A robot's lift carriage has an upright back plate, and a turning fork stands on a bearing 468 mm in front of it. We need the horizontal plate that carries the bearing, 500 a year. From the bearing's centre: the fixed outer ring is 240 mm in diameter with twelve M8 screws on a 217 mm circle, and the turning inner ring, 177.5 mm across, must run free. Two M8 stop screws sit 135.7 mm to either side and 19 mm forward. An M8 switch pin sits 110 mm left and 144 mm back. Cables pass through 30 mm bushes 160 mm to either side and 423 mm back. Two upright ribs, 10 mm thick, support the plate from below, 127 mm either side of centre. Allow 1.35 kN for fork and load. The bearing needs a flat, centred seat after the carriage has been welded.

A crossed roller bearing on a warped seat binds, and welding warps plate. So this plate is laser cut from 12 mm S235, welded to the back plate and ribs, and only then milled: a seat 240.05 mm across and 2 mm deep, which both flattens and centres the outer ring.

The 10 mm left under the ring takes the M8 threads at 1.25 diameters. A 180 mm hole clears the inner ring by just over 1 mm all round and lets the cables rise through the bearing.

The outline is 400 mm wide at the back plate, where bending is greatest, and narrows to a nose of 150 mm radius, 30 mm outside the ring. Across the cable holes, 1,350 N at 423 mm gives about 72 MPa in the plate alone. The ribs bring that down and keep the fork from sagging.

The part in CadQuery (millimetres):

```python
"""Pan top: the plate under the fork's bearing.

The bearing's centre is at x = 0, y = -435. The top face lies at z = 0, the nose
points to -y, and left, as seen facing the back plate, is -x.
"""

import math
import cadquery as cq

SIDES = (1, -1)
CABLE_BUSHES = {"column": (20, 4), "head": (15, 6), "plate": (30, 10), "skirt": (10, 3)}
YOKE_Y = 33
PIVOT_Y = -435
PAN_R = 150
PAN_FLARE = 6
PAN_T = 12
PAN_HOLE = 180
RING_D = 240
RING_CIRCLES = (139, 217)
RING_BOLTS = 12
RING_SEAT = 2
RING_PLAY = 0.05
TURN_STOP = 137
TURN_STOP_ANGLE = 8
TURN_SWITCH = (144, 110)


def tan(angle):
    return math.tan(math.radians(angle))


def sin(angle):
    return math.sin(math.radians(angle))


def cos(angle):
    return math.cos(math.radians(angle))


TURN_STOPS = [(s * TURN_STOP * cos(TURN_STOP_ANGLE), PIVOT_Y - TURN_STOP * sin(TURN_STOP_ANGLE)) for s in SIDES]
PAN_CABLE_HOLES = [(s * 160, YOKE_Y - 45) for s in SIDES]
TURN_FLAG_AT = (-TURN_SWITCH[1], PIVOT_Y + TURN_SWITCH[0])


def pan_line(end=YOKE_Y):
    """Round the nose of the bracket that carries the fork."""
    apex = PIVOT_Y - PAN_R / sin(PAN_FLARE)
    half = (end - apex) * tan(PAN_FLARE)
    x, y = PAN_R * cos(PAN_FLARE), PIVOT_Y - PAN_R * sin(PAN_FLARE)
    return (
        cq.Workplane("XY")
        .moveTo(-half, end)
        .lineTo(-x, y)
        .threePointArc((0, PIVOT_Y - PAN_R), (x, y))
        .lineTo(half, end)
        .close()
    )


def make_pan_top():
    return (
        pan_line()
        .extrude(-PAN_T)
        .pushPoints([*TURN_STOPS, TURN_FLAG_AT])
        .hole(8)
        .pushPoints(PAN_CABLE_HOLES)
        .hole(CABLE_BUSHES["plate"][0])
        .pushPoints([(0, PIVOT_Y)])
        .cboreHole(PAN_HOLE, RING_D + RING_PLAY, RING_SEAT)
        .center(0, PIVOT_Y)
        .polarArray(RING_CIRCLES[1] / 2, 15, 360, RING_BOLTS)
        .hole(8)
    )


result = make_pan_top()
```
